Cover for a satellite receiver on top of a drone's mast. Signals come in from above and must pass through it; rain must run off.

Take the mast's top face as datum. That face is 82 mm across. A rim of 78.4 mm outside diameter stands 6.5 mm up from it, and takes 2.2 mm tapping screws from the side at 60, 180 and 300 degrees, 3.5 mm above the face. The receiver inside is 60 mm across and 9 mm high; its two screw heads stay below its top.

There's no load beyond wind and handling. It comes off when the receiver is changed. We build 80 aircraft a year with two each, so 160 caps, white.

The cap has to be transparent to radio, which rules out metal. PA12 does it, and at 160 a year sintering avoids a mould. It is filled and painted, which closes the surface against rain.

It is one shell with a 1.6 mm wall. A straight skirt 7 mm high and 82 mm across continues the mast's edge, and its 78.8 mm bore slips over the rim with 0.2 mm all round. The skirt stands on the mast's face, so the screws only hold it down.

Above the skirt the top curves in to a crown 18 mm over the datum. Water runs off it, and about 7 mm of air stays above the receiver's middle.

Three 2.5 mm holes through the skirt pass the screws into the mast's rim. They go in from the side, which leaves the top without a hole.

The model, in CadQuery:

```python
"""Mast cap. z points up the mast's axis, and the mast's top face lies at z = 103, not at 0."""

import cadquery as cq

CLEAR = {2.2: 2.5, 2.5: 2.9, 3: 3.4, 4: 4.5}  # clearance holes
MAST_TOP = 103
CAP_D = 82
CAP_SKIRT = 7
CAP_H = 18
CAP_WALL = 1.6
CAP_ANGLES = (60, 180, 300)


def crown(inset):
    r = CAP_D / 2 - inset
    top = MAST_TOP + CAP_H - inset
    return (
        cq.Workplane("XZ")
        .moveTo(0, MAST_TOP)
        .lineTo(r, MAST_TOP)
        .lineTo(r, MAST_TOP + CAP_SKIRT)
        .spline(
            [(CAP_D / 2 - 10 - inset / 2, top - 3.5), (0, top)],
            tangents=[(0, 1), (-1, 0)],
            includeCurrent=True,
        )
        .close()
        .revolve(360, (0, 0), (0, 1))
    )


cap = crown(0).cut(crown(CAP_WALL))

hole = (
    cq.Workplane("YZ", origin=(0, 0, MAST_TOP + CAP_SKIRT / 2))
    .circle(CLEAR[2.2] / 2)
    .extrude(CAP_D)
)
for a in CAP_ANGLES:
    cap = cap.cut(hole.rotate((0, 0, 0), (0, 0, 1), a))

result = cap
```
